Between a robot arm's shoulder and elbow joints runs a straight hollow link. An end piece at each joint has a round socket, 85.1 mm across and 24 mm deep, and the two socket floors are 256 mm apart. Each socket's wall has a hole for a 4 mm pin, 18 mm from the floor; when the joint axes are parallel, the two holes lie in one line along the link. With the arm stretched out the link bends under 140 N m, and with the elbow bent sideways it is twisted by 60 N m. It must keep the two joint axes parallel for good. Three leads, the thickest 4.2 mm, run through it with slack, and their plugs are threaded through at assembly. Every gram here loads the shoulder motor. The arm works outdoors among branches. The need is 40 a year.

Bending, twist and loose leads all favour a round, thin-walled tube. Drawn 6061 tube of 86 x 3 mm is light and only needs its ends turned. It is painted, except where it is glued.

- **Ends:** turned to 85 mm over 24 mm. In the 85.1 mm sockets this leaves an even glue line of 0.05 mm, which drawn tube alone wouldn't give.
- **Bending:** the turned end, 85 mm outside and 80 mm inside, is the weakest section. 140 N m makes 11 MPa there.
- **Glue:** 60 N m of twist gives 60,000 / (2π x 42.5² x 24) = 0.22 MPa of shear, which is low for a structural adhesive.
- **Pins:** a 4 mm pin hole, 18 mm from each end and in one line, sets the joint axes parallel while the glue cures, and keeps them so.
- **Length:** 256 mm, from floor to floor.

CAD program (FreeCAD, mm):

```python
"""Upper arm tube."""

import FreeCAD as App
import Part
from FreeCAD import Vector

UPPER_ARM = 408
EDGE = 0.5
LARGE_BRANCH = 72
UPPER_TUBE, COLLAR_L, COLLAR_FLOOR = (86, 3), 28, 4
TUBE_TURNED, LINK_PIN, LINK_PIN_BACK = 1, 4, 6  # the tubes' ends are turned, and a pin in each keeps the joint axes at a tube's two ends parallel
UPPER_TUBE_L = UPPER_ARM - 2 * (LARGE_BRANCH + COLLAR_FLOOR)


def arm_tube_section(tube, length, seat):
    """A half section (r, z), counter-clockwise, with its square outer corners chamfered."""
    outside, end, inside = tube[0] / 2, (tube[0] - TUBE_TURNED) / 2, tube[0] / 2 - tube[1]
    return [
        (inside, EDGE), (inside + EDGE, 0),
        (end - EDGE, 0), (end, EDGE),
        (end, seat), (outside, seat + 1),
        (outside, length - seat - 1), (end, length - seat),
        (end, length - EDGE), (end - EDGE, length),
        (inside + EDGE, length), (inside, length - EDGE),
    ]


def make_arm_tube(tube, length, seat):
    points = [Vector(r, 0, z) for r, z in arm_tube_section(tube, length, seat)]
    profile = Part.Face(Part.makePolygon(points + points[:1]))
    body = profile.revolve(Vector(0, 0, 0), Vector(0, 0, 1), 360)
    pins = [
        Part.makeCylinder((LINK_PIN + 0.03) / 2, 5, Vector((tube[0] - TUBE_TURNED) / 2, 0, z), Vector(-1, 0, 0))
        for z in (seat - LINK_PIN_BACK, length - seat + LINK_PIN_BACK)
    ]
    return body.cut(pins)


result = make_arm_tube(UPPER_TUBE, UPPER_TUBE_L, COLLAR_L - COLLAR_FLOOR)
Part.show(result)
```
